- Covers part of a steel load deck so that a stand's feet don't slide on bare paint, and people don't slip.
- Field to cover: 1,310 mm across by 1,000 mm along, with like fields at both ends. Datum: its centre.
- The deck has blind M5 holes, 13 mm deep, at x ±620 with y −465, 0 and 465, and at x 5 with y ±465.
- Feet 200 mm square press with up to 9.2 MPa.
- It hides loose deck covers, so it must come up again with hand tools.
- At most 6 mm may be added to the vehicle's height.
- Hydraulic oil, rain, shoes and trolley wheels.
- 48 pieces a year.

Oil on the deck rules out natural rubber, so the sheet is NBR. It is 5 mm thick: under a 200 mm foot so thin a layer has little free edge to bulge from, and it stays within the height allowed.

Smooth rubber is slippery under oil, and wouldn't keep people from slipping. So the sheet is bought with a fine anti-slip texture on top, rated R11 for oily floors (DIN 51130), and is laid with that side up. Its 5 mm are measured over the texture, which is the sheet maker's finish and isn't drawn.

The piece is cut flat to 1,310 × 998 mm, which leaves a 2 mm seam to the next one. No mould is needed.

Glue would make the covers underneath hard to reach. Eight countersunk M5 screws hold the mat instead, at its corners and halfway along each edge, 35 mm in across the field and 34 mm in along it. Only the two on the 1,310 mm edges sit 5 mm off the middle, at x 5, over the deck's holes. Their holes are plain, 6.6 mm wide, which forgives some stretch in the sheet. The 11.2 mm heads draw themselves flush into the rubber, so no countersink is cut. An M5 × 16 screw then reaches 11 mm into the 13 mm thread.

The part in CadQuery (millimetres):

```python
"""Mat."""

import cadquery as cq

FREE = {3: 3.4, 4: 4.5, 5: 5.5, 6: 6.6, 8: 9, 10: 11, 12: 13.5, 16: 17.5, 20: 22}  # ISO 273 medium
WIDTH = 3100
MAT_T = 5  # over the bought sheet's anti-slip texture, R11, which is on top and isn't drawn
HATCH_W = 480
MAT_L = 1000
MAT_GAP = 2
MAT_EDGE = 35
MAT_W = (WIDTH - HATCH_W) / 2
MAT_X = (HATCH_W + MAT_W) / 2
LINE_X = 900


def mat_screws(length):
    """At the corners of a mat on the right, and halfway along its edges."""
    x, y = MAT_W / 2 - MAT_EDGE, length / 2 - MAT_EDGE
    return [(-x, -y), (-x, 0), (-x, y), (LINE_X - MAT_X, -y), (LINE_X - MAT_X, y), (x, -y), (x, 0), (x, y)]


width = MAT_W
length = MAT_L
screws = mat_screws(MAT_L)

result = (
    cq.Workplane("XY")
    .rect(width, length - MAT_GAP)
    .pushPoints(screws)
    .circle(FREE[6] / 2)
    .extrude(MAT_T)
)
```
